Please design the short column between a wall post of our stone saw and its foot plate.

Above it lies the post's end plate, 190 mm square, with a 25 mm hole in its middle and its underside 85.5 mm over the floor. Below lies the foot plate, 205 x 230 mm, with its top at 31.9 mm. All three share one centre line. The foot has four bolts at x ±78, y ±60 mm from that line: two M16 jack screws on one diagonal and two M20 floor anchors on the other. Their nuts are 24 and 30 mm across flats and must stay free to turn.

The worst post brings down 35 kN, plus about 3 kN sideways along y when the bridge brakes. The place is wet with slurry. 240 a year.

With only 53.6 mm between the plates, buckling is no issue. What matters is room for the nuts. The M20 nut's corners reach in to 60.7 mm from the centre line, so the leg has to be narrow in x.

A hollow section 102 mm in x and 152 in y leaves about 10 mm beside those nuts. Its long side lies along y, the way the bridge pushes. With a 9.5 mm wall it has roughly 4,200 mm² of steel, so 35 kN gives 8 MPa. The thick wall also takes a sound fillet weld to both plates.

The leg is a plain square-sawn length of S235 tube, with no holes or machining. The jack screws take up any error in its length.

The leg is open at both ends, but it can't drain through a closed foot plate: water that gets into the post runs down through the end plate's hole and would stand there. So I'm asking the foot plate's designer for a 25 mm hole in its middle too, cut before any are welded. It lies well inside the leg and lets the water out into the 16 mm gap over the floor.

The model, in FreeCAD:

```python
"""Short leg. z = 0 is the top of the foot plate, 31.88 over the floor."""

import FreeCAD as App
import Part
from FreeCAD import Vector

PL10 = 9.53
PL16 = 15.88
IN4 = 101.6
IN6 = 152.4
POST_Z = 95
FOOT_Z = 16


def plate(height, u, v, r):
    """Rectangle with corners of radius r."""
    box = Part.makeBox(u, v, height, Vector(-u / 2, -v / 2, 0))
    corners = [e for e in box.Edges if abs(e.CenterOfMass.z - height / 2) < 0.01]
    return box.makeFillet(r, corners)


def hollow_section(height, u, v, wall):
    """Cold-formed tube: the outside corners have twice the wall for a radius."""
    outside = plate(height, u, v, 2 * wall)
    inside = plate(height, u - 2 * wall, v - 2 * wall, wall)
    return outside.cut(inside)


post_z = POST_Z

result = hollow_section(post_z - PL10 - PL16 - FOOT_Z, IN4, IN6, PL10)
Part.show(result)
```
